Two aerials stand at the tail of a small drone and get hit in most crashes. One part should hold both. Datum: the craft's centre, x aft, y right, and z up from the plate's top, in mm.

- Radio aerial: a T, 56 long, lying across the craft. Its body is 19 wide; next to it the arms are 1.7 thick, and from y ±13.7 outward 2.3. It belongs at least 10 above the plate and aft of x 55.
- Video aerial: a stem 3.4 thick, whose lead comes up through the plate at (47.3, 0). It should lean aft.
- M2 screws at (40, 0) and (50.5, ±6), each in a steel sleeve 3 across and 2 long.
- The aerials must come out without tools.
- 6,000 a year, dry use, 0 to 40 °C.

Whatever holds these aerials must bend and spring back, so it is moulded in TPU. Soft plastic creeps under a screw head, which is why the steel sleeves matter: the base is 2.2 thick and the sleeves 2 long, so the screws come up tight on steel with the plastic squeezed by 0.2. The sleeves' holes are 2.8, for grip.

Two wings, 1.6 thick, sweep up and aft from the base and spread to y ±13.3. Each has a 1.5 hole that grips the aerial's 1.7 arm at x 61.3, 14.1 above the plate. The thicker ends lie just outside the wings and keep the aerial centred. A window lightens each wing.

On the centre line a ridge takes the video aerial's stem in a 3.2 socket that leans aft by 18 degrees. A 1 mm slit behind it lets the socket spring open. A 3.4 socket would be just as wide as the stem and wouldn't grip it, so this one is 0.2 tighter, like the other holes. The ridge runs forward to the third screw.

CAD program (build123d, mm):

```python
"""Aerial holder. The plate's top, the brief's z = 0, lies at z = 33.5 here."""

import math
from build123d import *

DIAGONAL = 124
REAR_POST = 40
SINK_D = 4
SOFT_GRIP = 0.2  # by which TPU is tighter than what it holds
SPACER_D = 3
GUARD_Z = 10.5
BOSS_H = 6.5
POST_SOCKET = 1
POST_L = 15
POST_Z = GUARD_Z + BOSS_H - POST_SOCKET
PLATE_Z = POST_Z + POST_L
PLATE_T = 2.5
PLATE_TOP = PLATE_Z + PLATE_T
COAX_X, COAX_D = 47.3, 3.4  # where the video aerial's lead comes up, and its stem's thickness
HOLDER_BASE, HOLDER_T, HOLDER_NOSE_W, HOLDER_NOSE_H = (45, 54, 9.6), 2.2, 6.2, 3.8  # base: from x, to x, half width
HOLDER_SPINE = [(36, 0), (36, HOLDER_NOSE_H), (43.2, HOLDER_NOSE_H), (47, 6.8), (52.4, 5.5), (52.4, 0)]  # x, height
VIDEO_AERIAL_LEAN, VIDEO_AERIAL_SLIT = 18, 1
WING = [(45, 35, 0), (45, 36, 1), (54.3, 44, 6), (63.2, 53, 1), (64.6, 51, 2), (64.7, 47.6, 2), (54, 36, 1), (54, 35, 0)]  # x, z
WING_WINDOW = [(48.6, 37, 0.4), (55.9, 43.4, 0.8), (57.9, 42, 0.8), (53.2, 37, 0.4)]
WING_KNEES, WING_T = [(HOLDER_BASE[2], 35.7), (13.3, 43.5)], 1.6  # y, z of the outer face
AERIAL_X = 61.3
AERIAL_Z = 47.6
AERIAL_WIRE = 1.7
TAIL_SCREWS = [(50.5, -6), (50.5, 6)]


def outline(corners):
    """A face through corners (x, y) or (x, y, radius)."""
    if sum(a[0] * b[1] - b[0] * a[1] for a, b in zip(corners, corners[1:] + corners[:1])) < 0:
        corners = corners[::-1]
    points, arcs = [Vector(c[0], c[1]) for c in corners], []
    for k, corner in enumerate(corners):
        here, radius = points[k], corner[2] if len(corner) > 2 else 0
        back, on = (points[k - 1] - here).normalized(), (points[(k + 1) % len(points)] - here).normalized()
        half = math.acos(max(-1, min(1, back.dot(on)))) / 2
        reach = radius / math.tan(half)
        middle = here + (back + on).normalized() * (radius / math.sin(half) - radius) if radius else None
        arcs.append((here + back * reach, middle, here + on * reach))
    edges = []
    for (start, middle, end), following in zip(arcs, arcs[1:] + arcs[:1]):
        if middle is not None:
            edges.append(Edge.make_three_point_arc(start, middle, end))
        if (following[0] - end).length > 1e-6:
            edges.append(Edge.make_line(end, following[0]))
    return Face(Wire(edges))


def flipped(corners):
    """The same corners on the other side of the centre line."""
    return [(x, -y, *rest) for x, y, *rest in reversed(corners)]


def both_sides(corners):
    return corners + [c for c in flipped(corners) if c[1]]


def along_y(y):
    """A sketch plane in x and z that extrudes toward -y."""
    return Plane.XZ.offset(-y)


BASE = (Align.CENTER, Align.CENTER, Align.MIN)


def box_face(x0, x1, y0, y1):
    return outline([(x0, y0), (x1, y0), (x1, y1), (x0, y1)])


def wing_section():
    """y, z of one wing of the aerial holder: up its outer face and down its inner."""
    (y0, z0), (y1, z1) = WING_KNEES
    high = max(z for _, z, _ in WING)
    return [(y0 - WING_T, PLATE_TOP), (y0, PLATE_TOP), (y0, z0), (y1, z1), (y1, high), (y1 - WING_T + 0.2, high), (y1 - WING_T, z1 + 0.4), (y0 - WING_T, z0 + 0.4)]


def video_socket_plane():
    return Plane((COAX_X, 0, PLATE_TOP), z_dir=(math.sin(math.radians(VIDEO_AERIAL_LEAN)), 0, math.cos(math.radians(VIDEO_AERIAL_LEAN))))


front, rear, half = HOLDER_BASE
with BuildPart() as wing:
    with BuildSketch(along_y(2 * half)):
        add(outline(WING))
        add(outline(WING_WINDOW), mode=Mode.SUBTRACT)
        with Locations((AERIAL_X, AERIAL_Z)):
            Circle((AERIAL_WIRE - SOFT_GRIP) / 2, mode=Mode.SUBTRACT)
    extrude(amount=2 * half)
    with BuildSketch(Plane.YZ):
        add(outline(wing_section()))
    extrude(amount=DIAGONAL, mode=Mode.INTERSECT)
with BuildPart() as spine:
    with BuildSketch(Plane.XY.offset(PLATE_TOP)):
        nose = HOLDER_NOSE_W / 2
        add(outline(both_sides([(REAR_POST - nose, nose, nose - 0.1), (HOLDER_SPINE[-1][0] - 0.1, nose, 2)])))
    extrude(amount=2 * HOLDER_NOSE_H, taper=1)
    with BuildSketch(Plane.XZ):
        add(outline([(x, PLATE_TOP + z) for x, z in HOLDER_SPINE]))
    extrude(amount=HOLDER_NOSE_W, both=True, mode=Mode.INTERSECT)
with BuildPart() as holder:
    with BuildSketch(Plane.XY.offset(PLATE_TOP)):
        add(box_face(front, rear, -half, half))
    extrude(amount=HOLDER_T)
    add([wing.part, wing.part.mirror(Plane.XZ)])
    add(spine.part)
    with Locations((REAR_POST, 0, PLATE_TOP + HOLDER_NOSE_H)):
        CounterBoreHole((SPACER_D - SOFT_GRIP) / 2, SINK_D / 2, HOLDER_NOSE_H - HOLDER_T)
    with Locations(Plane.XY.offset(PLATE_TOP)), Locations(*TAIL_SCREWS):
        Cylinder((SPACER_D - SOFT_GRIP) / 2, HOLDER_T, align=BASE, mode=Mode.SUBTRACT)
    with Locations(video_socket_plane()):  # socket for the video aerial's stem
        Cylinder((COAX_D - SOFT_GRIP) / 2, 5 * HOLDER_NOSE_H, mode=Mode.SUBTRACT)
    with BuildSketch(Plane.XY.offset(PLATE_TOP + HOLDER_T)):  # a slit lets the socket spring
        add(box_face(COAX_X + COAX_D / 2, rear, -VIDEO_AERIAL_SLIT / 2, VIDEO_AERIAL_SLIT / 2))
    extrude(amount=2 * HOLDER_NOSE_H, taper=-1, mode=Mode.SUBTRACT)

result = holder.part
```
